Two identical toothed rings, face to face, limit the torque with which an operator closes a micrometer. One is pressed on a 4.516 mm shaft and turns inside an 8.3 mm bore; the other is pressed into an 8.00 mm bore and turns round a 4.44 mm shaft. Each press seat is 1.9 mm long from the ring's back, and the backs are 4.8 mm apart when the teeth are home. A spring presses the rings together with 6.5 N. Turned clockwise, the teeth should slip at 9 to 10 N mm, with a friction of about 0.18 and a lift under 1 mm; turned back, they must drive at many times that torque. They click for years with little oil, and 40,000 are needed a year.

One shape has to fit both seats, so the ring is 8.035 mm outside for its press fit in the bore and 4.5 mm inside for the one on the shaft. Each ring clears the part that it turns against. The body is 2.2 mm thick, and two bodies with 0.4 mm of tooth between them make up the 4.8 mm.

There are 12 saw teeth, 0.4 mm high, so it clicks every 30 degrees. At the mean radius of 3.1 mm, the 28.5 degree ramp rises 0.4 mm in 1.54 mm. With a friction of 0.18 that gives 6.5 × 3.1 × 0.46 = 9.3 N mm. The steep flank takes only 1.5 degrees. Even without friction it carries about 100 N mm before it slips.

Pressing from powder forms the teeth directly on the punch, which beats cutting them at 40,000 a year. The 1.8 mm wall fills well. The rings are hardened against wear and ground on their press diameters.

CAD program (FreeCAD, mm):

```python
"""Ratchet ring."""

from math import cos, radians, sin
import FreeCAD as App
import Part
from FreeCAD import Vector

GROUND_TIGHT = 0.035
PIVOT_D = 4.5
RING_D, RING_T, TEETH, TOOTH_H, TOOTH_STEEP = 8, 2.2, 12, 0.4, 1.5  # steep flank in degrees of the ring


def saw_teeth():
    """Face teeth whose ramps climb clockwise."""
    corners = (0, RING_T), (TOOTH_STEEP, RING_T + TOOTH_H), (360 / TEETH, RING_T)
    sections = []
    for r in (PIVOT_D / 2 - 0.5, RING_D / 2 + 0.5):
        points = [Vector(r * cos(radians(a)), r * sin(radians(a)), z) for a, z in corners]
        sections.append(Part.makePolygon(points + points[:1]))
    tooth = Part.makeLoft(sections, True, True)
    return [tooth.rotated(Vector(0, 0, 0), Vector(0, 0, 1), 360 / TEETH * k) for k in range(TEETH)]


body = Part.makeCylinder(RING_D / 2 + 1, RING_T)
for tooth in saw_teeth():
    body = body.fuse(tooth)

ring = Part.makeCylinder((RING_D + GROUND_TIGHT) / 2, RING_T + 1).cut(Part.makeCylinder(PIVOT_D / 2, RING_T + 1))

result = body.common(ring)
Part.show(result)
```
